A spring box lies along the left upper arm of a wearable support. This is its outer half.

Datum: the shoulder axis; x to the elbow, y rearward, z outward.

- At z = −20 it meets the inner half along an outline with corners (x, y, radius): (−42, 52, 42), (140, 12, 300), (243, 15, 22), (243, −72, 26), (85, −94, 300), (4, −85, 55), (−42, −34, 60). That half has a tongue 1.8 mm high, 0.8 mm inside the outline.
- Its posts, for 2.9 mm screws, end at (−17.8, −47.8, −28), (58, 19, −28), (60, −79, −26), (135, −75, −21), (232, −2, −24) and (229, −55, −24).
- A link, z = −12 to 0, 59 mm wide at its hub, sweeps about the axis from 56° rearward of x, past the shoulder end, to 114° forward.
- The shaft's flange, 34 mm across, passes through, z = −14.5 to −9. The works reach z = −15.5.
- Nothing beyond z = 0.
- Knocks, dust. 1,000 a year.

It is a cover, not a structure: it must survive knocks, keep dust out and let the link pass. I mould it in PC-ABS, which is tough, with 1.5 mm walls and 2° of draft.

The link's sweep decides the form. The head end is sunk to z = −13, 1 mm below the link, and the full height of the shell begins only where the link never comes. Under that floor, 1 mm remains to the works. A 35.2 mm hole gives the flange 0.6 mm all round. That gap alone would stop grit, but not dust, so a felt ring lies round the hole, 36 mm inside, 44 mm outside and 1.5 mm thick, glued to the recess floor. The link's underside is hollow beyond 39.5 mm across, so it presses the ring's inner 1.8 mm to 1 mm, and that is the seal; the rest gives the glue its width. The shadow line in that floor, 0.5 mm deep, would lead dust under the felt if it ran into the hole, so it ends at x = 24, 2 mm outside the ring.

At the seam a rebate leaves 0.75 mm of wall outside the tongue, so the joint is lapped. A 0.3 mm chamfer hides small mismatches.

Six bosses, 5.6 mm across at their ends, reach down to the posts, with 2.4 mm pilots for the tapping screws. The pilots run on to 1.5 mm from the outer face: at 11 mm deep they would leave 4 to 6 mm of solid plastic there, and that would show as sink marks. The bosses' own walls, up to 1.9 mm thick, may still show faintly, but the screws need them. Three ribs stiffen the flat lid. They are 1.1 mm thick at the root, thinner than the wall, against sink marks outside.

The model, in build123d, without the felt ring, which is a piece of its own:

```python
"""Outer shell left."""

import math
from functools import cache
from build123d import *

LEFT, RIGHT = -1, 1
LINK_RIB = 2.4
BOX = [(-42, -52, 42), (140, -12, 300), (243, -15, 22), (243, 72, 26), (85, 94, 300), (4, 85, 55), (-42, 34, 60)]
WALL, SHELL_DRAFT, LIP_H, SEAM_BREAK = 1.5, 2, 1.8, 0.3
SHELL_ROOT, RIB_ROOT = WALL / 2, 0.4  # the radius inside the shell: in corners and round bosses, and along ribs
SEAM = -20
RECESS = -13
FACET = ((212, 69), (20, 50), 20)
BEVEL = ((212, -10), (212, 69), 23)
RECESS_FOOT = [(-80, -80, 0), (148, -80, 0), (14, 30, 30), (14, 110, 0), (-80, 110, 0)]
RECESS_TOP = [(-80, -80, 0), (166, -80, 0), (20, 40, 24), (20, 110, 0), (-80, 110, 0)]
RECESS_SEAM, GROOVE = [(78, -28), (41, 2), (24, 2)], (1, 0.5)  # a shadow line in the recess, which ends 2 mm outside the felt ring; such a line's width and depth
LID_RIBS = (95, 128, 175)
SHELL_SCREWS = [(-17.8, 47.8, -28), (58, -19, -28), (60, 79, -26), (135, 75, -21), (232, 2, -24), (229, 55, -24)]  # with the level of each joint
FLANGE_D = 34


def sin(angle):
    return math.sin(math.radians(angle))


def cos(angle):
    return math.cos(math.radians(angle))


def tan(angle):
    return math.tan(math.radians(angle))


def outline(corners, inset=0.0, z=0.0):
    """A face through rounded corners, drawn in by inset."""
    points, ends, edges = [Vector(x, y, z) for x, y, _ in corners], [], []
    for k, (_, _, r) in enumerate(corners):
        come, go = (points[k] - points[k - 1]).normalized(), (points[(k + 1) % len(points)] - points[k]).normalized()
        turn = math.degrees(math.atan2(come.cross(go).Z, come.dot(go)))
        inward = Vector(0, 0, 1).cross(come + go).normalized()
        corner = points[k] + inward * (inset / cos(turn / 2))
        r = r and max(r - inset * math.copysign(1, turn), 0.3)
        reach = r * tan(abs(turn) / 2)
        ends.append((corner - come * reach, corner + inward * math.copysign(r / cos(turn / 2) - r, turn), corner + go * reach))
    for k, (a, middle, b) in enumerate(ends):
        if (a - ends[k - 1][2]).length > 1e-6:
            edges.append(Edge.make_line(ends[k - 1][2], a))
        if corners[k][2]:
            edges.append(Edge.make_three_point_arc(a, middle, b))
    return Face(Wire(edges))


def oblong(x0, x1, y0, y1, r=0):
    return [(x0, y0, r), (x1, y0, r), (x1, y1, r), (x0, y1, r)]


def drafted(corners, z0, z1, draft=1.0, inset=0.0):
    """A prism that narrows from z0 to z1."""
    return Solid.make_loft([outline(corners, inset + d, z).outer_wire() for z, d in ((z0, 0), (z1, abs(z1 - z0) * tan(draft)))], ruled=True)


def peg(x, y, d, z0, z1, draft=0.5):
    """A round boss or core pin, d across at z0, that narrows toward z1."""
    plane, height = Plane((x, y, z0), z_dir=(0, 0, z1 - z0)), abs(z1 - z0)
    return Solid.make_cone(d / 2, d / 2 - height * tan(draft), height, plane) if draft else Solid.make_cylinder(d / 2, height, plane)


def creases(shape):
    """The edges in which two faces meet at an angle."""
    normals = {}
    for face in shape.faces():
        for edge in face.edges():
            normals.setdefault(edge, []).append(face.normal_at(edge @ 0.5))
    return ShapeList(edge for edge, pair in normals.items() if pair[0].get_angle(pair[-1]) > 3)


def rounded_core(core, radius, mouth):
    """The steel that forms a pocket, with every edge rounded but those of its open end at z = mouth."""
    return core.fillet(radius, [edge for edge in creases(core) if abs(edge.center().Z - mouth) > 0.01])


def slope(a, b, angle, z=0.0, up=1):
    """The plane that leaves level z along the line a to b, and falls away to the right of it."""
    along = (Vector(*b) - Vector(*a)).normalized()
    return Plane((*a, z), along, along.cross(Vector(0, 0, 1)) * sin(angle) + Vector(0, 0, up * cos(angle)))


def handed(shape, side):
    """The piece itself for the right side, its mirror image for the left."""
    return shape if side == RIGHT else shape.mirror(Plane.XZ)


def rib(a, b, z0, z1, t=LINK_RIB, draft=0.75):
    """A drafted rib from point a to point b, t thick at its root z0."""
    run = Vector(*b) - Vector(*a)
    return Pos(*a) * Rot(0, 0, math.degrees(math.atan2(run.Y, run.X))) * drafted(oblong(0, run.length, -t / 2, t / 2), z0, z1, draft)


def sharp_rim(part, low, high):
    """The edges in which a shell's side wall meets its face, between two levels."""
    walls = [e for f in part.faces() if abs(f.normal_at().Z) < 0.1 for e in f.edges()]
    return [e for f in part.faces() if abs(f.normal_at().Z) >= 0.1 for e in f.edges() if low < e.center().Z < high and any(e.is_same(other) for other in walls)]


def recess(inset):
    """The room in which the outer link sweeps."""
    with BuildPart() as room:
        loft([outline(corners, -0.55 * inset, z - inset) for corners, z in ((RECESS_FOOT, RECESS), (RECESS_TOP, 1))], ruled=True)
        fillet(room.edges().group_by(Axis.Z)[0], 3 + inset)
    return room.part


@cache
def lid_skin(inset):
    """The outer shell as one solid, drawn in by inset."""
    with BuildPart() as skin:
        add(drafted(BOX, SEAM, -inset, SHELL_DRAFT, inset))
        split(bisect_by=slope(*FACET).offset(-inset), keep=Keep.BOTTOM)
        fillet(skin.edges().sort_by(SortBy.LENGTH)[-1], 12 - inset)
        fillet(sharp_rim(skin.part, SEAM + 0.1, 1), 6 - inset)
        split(bisect_by=slope(*BEVEL).offset(-inset), keep=Keep.BOTTOM)
        add(recess(inset), mode=Mode.SUBTRACT)
        if not inset:
            fillet([e for e in skin.edges(Select.NEW) if e.bounding_box().min.Z > RECESS + 1], 2)
    return skin.part


side = LEFT

with BuildPart() as room:
    add(rounded_core(lid_skin(WALL), SHELL_ROOT, SEAM))
    for x in LID_RIBS:
        add(rib((x, -30), (x, 100), 0, -6, 1.1), mode=Mode.SUBTRACT)
        fillet(room.edges(Select.NEW), RIB_ROOT)
with BuildPart() as part:
    add(lid_skin(0))
    chamfer(part.edges().group_by(Axis.Z)[0], SEAM_BREAK)  # the seam's shadow line
    add([room.part, drafted(BOX, SEAM, SEAM + LIP_H + 0.2, SHELL_DRAFT, WALL / 2)], mode=Mode.SUBTRACT)
    for x, y, z in SHELL_SCREWS:
        boss = peg(x, y, 5.6, z, 0, -0.75)
        add((boss & lid_skin(WALL / 2)) + peg(x, y, 5.6, z, SEAM + 1, -0.75))
        fillet(part.edges(Select.NEW), SHELL_ROOT)
        pilot = peg(x, y, 2.4, z, 0)  # cut off a wall's thickness from the outer face, against sink marks
        add((pilot & lid_skin(WALL)) + peg(x, y, 2.4, z, SEAM + 1), mode=Mode.SUBTRACT)
    add([rib(a, b, RECESS, RECESS - GROOVE[1], GROOVE[0]) for a, b in zip(RECESS_SEAM, RECESS_SEAM[1:])], mode=Mode.SUBTRACT)
    add(peg(0, 0, FLANGE_D + 1.2, RECESS, RECESS - WALL, 0), mode=Mode.SUBTRACT)  # a felt ring, 36 x 44 x 1.5, is glued round it

result = handed(part.part, side)
```
